Design the leg that joins a drone's frame to the front end of its right skid.

Datum: the ground, directly below the frame's socket. x points outward, y forward, z up.

- The frame's socket is vertical, with a 28.2 mm bore from z = 516.5 to 556.5. An M5 bolt crosses it along y at z = 536.5.
- The skid is a 25 mm tube. Its front end lies along y at x = 75, z = 14, and is straight from y = −50 to its tip at y = −5.
- An M4 bolt crosses the skid at y = −26. It lies square to y, rising 6.8° outward.
- Load: 850 N upward, anywhere along the foot, in a hard landing.
- Wet crops, fertiliser and stones.

Quantity: 20,000 a year.

Both neighbours are round, so one bent tube does the job without brackets. A 28 mm tube with a 1.4 mm wall fits the frame's bore outside and takes the 25 mm skid in its own 25.2 mm bore.

The skid's tip points forward, so the leg has to come down ahead of it and turn back. It runs to a corner 75 mm in front of the socket. The 60 mm bend there uses 70 mm of that and leaves 52 mm of straight foot, of which 42 mm overlap the skid. The upper bend starts 5 mm below the socket, so the tube in the socket stays straight.

With 850 N at the foot's rear end the lever to the knee is 112 mm: 95 N m, or 128 MPa in the tube. 6061-T6 yields at 276 MPa.

The tube is bent soft on a mandrel, then aged. The cross holes are drilled after bending, so they line up with socket and skid. Anodising protects it.

The model, in build123d:

```python
"""Right front leg, in the drone's coordinates: the brief's datum is at x = 178, y = 252, z = 0."""

from functools import cache
from build123d import *

CLEAR = {3: 3.4, 4: 4.5, 5: 5.5, 6: 6.6}  # ISO 273 medium
FRAME_PAD = 6.5
BEAM_H = 60
BEAM_TOP = 623
FRONT_Z = BEAM_TOP - BEAM_H - FRAME_PAD
LEG_D = 28
LEG_WALL = 1.4
LEG_BEND = 60
LEG_X, LEG_Y, LEG_SOCKET, FOOT_X, FOOT_Z = 178, 252, 40, 253, LEG_D / 2
FRONT_LEG = [(LEG_X, LEG_Y, FRONT_Z), (LEG_X, LEG_Y, 505), (FOOT_X, 327, FOOT_Z), (FOOT_X, 205, FOOT_Z)]
SKID = [(FOOT_X, -405, FOOT_Z), (FOOT_X, -322, FOOT_Z), (235, -178, 166), (235, 42, 166), (FOOT_X, 180, FOOT_Z), (FOOT_X, 247, FOOT_Z)]
SKID_BOLTS_Y = (-385, 226)
CUT = Mode.SUBTRACT
Y = Vector(0, 1, 0)


def pipe(points, d, wall, bend):
    with BuildPart() as tube:
        with BuildLine() as path:
            FilletPolyline(*points, radius=bend)
        with BuildSketch(Plane(points[0], z_dir=Vector(points[1]) - Vector(points[0]))):
            Circle(d / 2)
            Circle(d / 2 - wall, mode=CUT)
        sweep(path=path.wire())
    return tube.part


def hole(at, along, d, depth, **more):
    """A machined hole, as the drill jig takes it."""
    return {"at": tuple(Vector(at)), "along": tuple(Vector(along)), "d": d, "depth": depth, **more}


def drill(holes):
    tools = [(h.get("ream", h["d"]), h["depth"], h) for h in holes] + [(h["tap"], h["tap_depth"], h) for h in holes if "tap" in h]
    add([Solid.make_cylinder(d / 2, depth, Plane(h["at"], z_dir=h["along"])) for d, depth, h in tools], mode=CUT)


def machined(blank, holes):
    with BuildPart() as piece:
        add(blank)
        drill(holes)
    return piece.part


SKID_OUT = Vector(SKID[2][2] - FOOT_Z, 0, FOOT_X - SKID[2][0]).normalized()  # square to the skid's plane


def foot_hole(y):
    return hole(Vector(FOOT_X, y, FOOT_Z) + SKID_OUT * LEG_D / 2, -SKID_OUT, CLEAR[4], LEG_D)


def leg_holes(path):
    top = Vector(path[0]) + (0, LEG_D / 2, -LEG_SOCKET / 2)
    return [hole(top, -Y, CLEAR[5], LEG_D), foot_hole(SKID_BOLTS_Y[path is FRONT_LEG])]


@cache
def make_right_front_leg():
    return machined(pipe(FRONT_LEG, LEG_D, LEG_WALL, LEG_BEND), leg_holes(FRONT_LEG))


result = make_right_front_leg()
```
